Datum: middle of the plate's upper face; x across the machine, y to the rear.

- Joins the feet of a router's two gantry cheeks below the frame, and takes the push of two lead-screw nuts.
- Cheeks: feet 10 mm thick and 100 mm long, centred on x = ±310. Each has M5 threads at y = −38, 0 and 38, and a 4 mm dowel at y = 19 that stands out 8 mm. Shims may change their distance by 1 mm either way.
- Nut blocks: each stands on four 10 mm pillars with M5 threads, at x = ±142.5 ± 14, y = ±14. The screws' axes are 52.5 mm up.
- Thrust along y: 50 N in a cut, 622 N at a stall, shared by both nuts.
- A switch bracket needs M4 threads at x = 203.4 and 215.4, y = 35; a cable clip needs one at x = 272, y = 36.
- The floor is 70 mm below the datum. 100 a year.

Flat bar of 6061-T6, 100 × 10 mm, already has the width of the cheeks' feet. It is sawn to 634 mm, which leaves 2 mm beyond each cheek for the shims, and then only needs holes and slots.

The cheek screws pass through slots with 2 mm of travel, so the plate follows a shimmed gantry. The left dowel has a round hole and fixes the position. The right one has a slot across the machine: it keeps the cheeks in line but lets their distance vary.

Lying flat, the plate is stiff against the thrust itself. At a stall each nut bends it with 311 × 167.5 = 52 N m, or 3 MPa. Its weaker direction is twist, since the screws run 57.5 mm above its middle. In a 50 N cut that twist moves each nut by about 0.02 mm, which I accept. Eight 5.5 mm holes take the pillars' screws from below.

The part in OpenSCAD (millimetres):

```openscad
// Cross plate. Its underside is up; y points to the front. The slots take up the shims that set the distance between the cheeks.

$fn = 96;

CLEAR_M5 = 5.5;
BUTTON_HEAD_M6 = [10.5, 3.3];
PLATE = 10;
DOWEL_SLIP = 4.03;
DOWEL_SLOT = 4.1;
CELL = 45;
OPENING = 470;
BLOCK_Z = [1, 15];
GUIDE_H = BLOCK_Z[1] + PLATE;
BELT_PITCH = 5;
TEETH = 18;
TIE_BELT = 660;
TIE_SPAN = (TIE_BELT - TEETH * BELT_PITCH) / 2;
TENSION = 2;  // travel of a screw in its slot, for belts and for the width of the gantry
NUT_BLOCK_SCREWS = [for (a = [1, -1], b = [1, -1]) [a * 14, b * 14]];
GANTRY_Y = 333;
CHEEK_X = OPENING / 2 + CELL + GUIDE_H;
CHEEK_FOOT_W = 100;
CHEEK_FOOT_SCREWS = [-38, 0, 38];
CHEEK_DOWEL = 19;
GANTRY_W = 2 * (CHEEK_X + PLATE);
CROSS_L = GANTRY_W + 4;
CROSS_SCREWS = [for (s = [-1, 1], y = CHEEK_FOOT_SCREWS) [s * (CHEEK_X + PLATE / 2), y]];
CROSS_DOWELS = [for (s = [-1, 1]) [s * (CHEEK_X + PLATE / 2), -CHEEK_DOWEL]];
CROSS_LEGS = [for (s = [-1, 1], p = NUT_BLOCK_SCREWS) [s * TIE_SPAN / 2 + p[0], p[1]]];
SWITCH = [50, 26, 12];  // from its sensing end, from its sensing edge, thick
SWITCH_HOLE_Y = 18;
SWITCH_GAP = 1.3;
FLAG_WASHER = [17, 6.4, 3];  // DIN 7349 M6
X_SWITCH_AT = [OPENING / 2 - BUTTON_HEAD_M6[1] - FLAG_WASHER[2] - SWITCH_GAP, GANTRY_Y + 11];
ANGLE_AT = [X_SWITCH_AT[0] - SWITCH_HOLE_Y, X_SWITCH_AT[1] + SWITCH[2]];
ANGLE_FOOT_SCREWS = [[-6, 12], [6, 12]];
CROSS_ANGLE_SCREWS = [for (p = ANGLE_FOOT_SCREWS) [ANGLE_AT[0] + p[0], GANTRY_Y - ANGLE_AT[1] - p[1]]];
CROSS_CLIP = [272, -36];

module holes(points, d) {
    for (p = points)
        translate(p) circle(d = d);
}

module slots(points, d) {
    for (p = points)
        translate(p)
            hull()
                for (s = [-1, 1])
                    translate([s * TENSION / 2, 0]) circle(d = d);
}

linear_extrude(PLATE)
    difference() {
        square([CROSS_L, CHEEK_FOOT_W], center = true);
        slots(CROSS_SCREWS, CLEAR_M5);
        slots([CROSS_DOWELS[1]], DOWEL_SLOT);
        holes(CROSS_LEGS, CLEAR_M5);
        holes([CROSS_DOWELS[0]], DOWEL_SLIP);
        holes(concat(CROSS_ANGLE_SCREWS, [CROSS_CLIP]), 4);
    }
```
